A 28 kg scanner head hangs beside the front leg of a model crane, and this part ties it to the leg. Take the leg's centreline at the shelf's level as datum. The leg is 60 mm wide, with slots 15 mm left and right, and a bracket covers its front face from 250 mm up. A flat panel lies against the part from 8 mm left to 492 mm right; it is screwed on at 50, 245 and 455 mm right, 160 mm below and 125 mm above. The shelf is screwed on at the same three distances, 16 mm above. The weight acts 235 mm to the right and 150 mm in front of the leg's face. Indoors, five a year.

The weight, 275 N, bends the joint in two directions: 65 N m in the plane of the leg's face and 41 N m forward. A flat 12 mm plate of 6061-T6, laser cut, takes both and gives M6 threads a full length.

It reaches 485 mm to the right. Two windows lighten it and leave uprights where the shelf's screws sit. The bars above and below the windows carry the forward moment as a couple: 41 N m / 0.287 m = 143 N. At the first window's near end, 165 mm from the weight, this bends the 45 × 12 mm upper bar to at most 143 × 165 / 1080 = 22 MPa.

On the leg, a strip rises to 242 mm, below the bracket. Three pairs of M6 screws then span 382 mm, and the forward moment pulls with only about 110 N at the top. These screws are countersunk, because the panel lies flat over two of them.

The part in CadQuery (millimetres):

```python
"""Shelf carrier. Its origin lies in the leg's front face, level with the shelf."""

import cadquery as cq

CLEAR = {3: 3.4, 4: 4.5, 5: 5.5, 6: 6.6, 8: 9}
CELL = 30
LEG_X = 480
INNER_X, OUTER_X = LEG_X - CELL, LEG_X + CELL
CARRIER_T, CARRIER_BOTTOM, CARRIER_TOP, CARRIER_HEAD, CARRIER_RIGHT = 12, 758, 1095, 1192, 965
CARRIER_SCREW_ZS = (790, 1060, 1172)
PANEL_SCREW_XS, PANEL_SCREW_ZS = (530, 725, 935), (790, 1075)
SHELF_Z = 950
SHELF_SCREW_Z = 966
SIDES = (-1, 1)


def local(points):
    """Points (x, z) as seen from the carrier's origin."""
    return [(x - LEG_X, z - SHELF_Z) for x, z in points]


PANEL_SCREWS = [(x, z) for x in PANEL_SCREW_XS for z in PANEL_SCREW_ZS]
CARRIER_SCREWS = [(LEG_X + side * CELL / 2, z) for side in SIDES for z in CARRIER_SCREW_ZS]

corners = [(INNER_X, CARRIER_BOTTOM), (CARRIER_RIGHT, CARRIER_BOTTOM), (CARRIER_RIGHT, CARRIER_TOP), (OUTER_X, CARRIER_TOP), (OUTER_X, CARRIER_HEAD), (INNER_X, CARRIER_HEAD)]
carrier = cq.Workplane("XZ").polyline(local(corners)).close().extrude(CARRIER_T).edges("|Y").fillet(3)

for left, right in zip(PANEL_SCREW_XS, PANEL_SCREW_XS[1:]):
    low, high = CARRIER_BOTTOM + 55 - SHELF_Z, CARRIER_TOP - 45 - SHELF_Z
    window = (
        cq.Workplane("XZ")
        .center((left + right) / 2 - LEG_X, (low + high) / 2)
        .rect(right - left - 40, high - low)
        .extrude(CARRIER_T)
        .edges("|Y")
        .fillet(25)
    )
    carrier = carrier.cut(window)

carrier = (
    carrier.copyWorkplane(cq.Workplane("XZ", origin=(0, -CARRIER_T, 0)))
    # For ISO 10642 heads.
    .pushPoints(local(CARRIER_SCREWS))
    .cskHole(CLEAR[6], 2 * 1.12 * 6, 90)
    .pushPoints(local(PANEL_SCREWS + [(x, SHELF_SCREW_Z) for x in PANEL_SCREW_XS]))
    .hole(6)
)

result = carrier
```
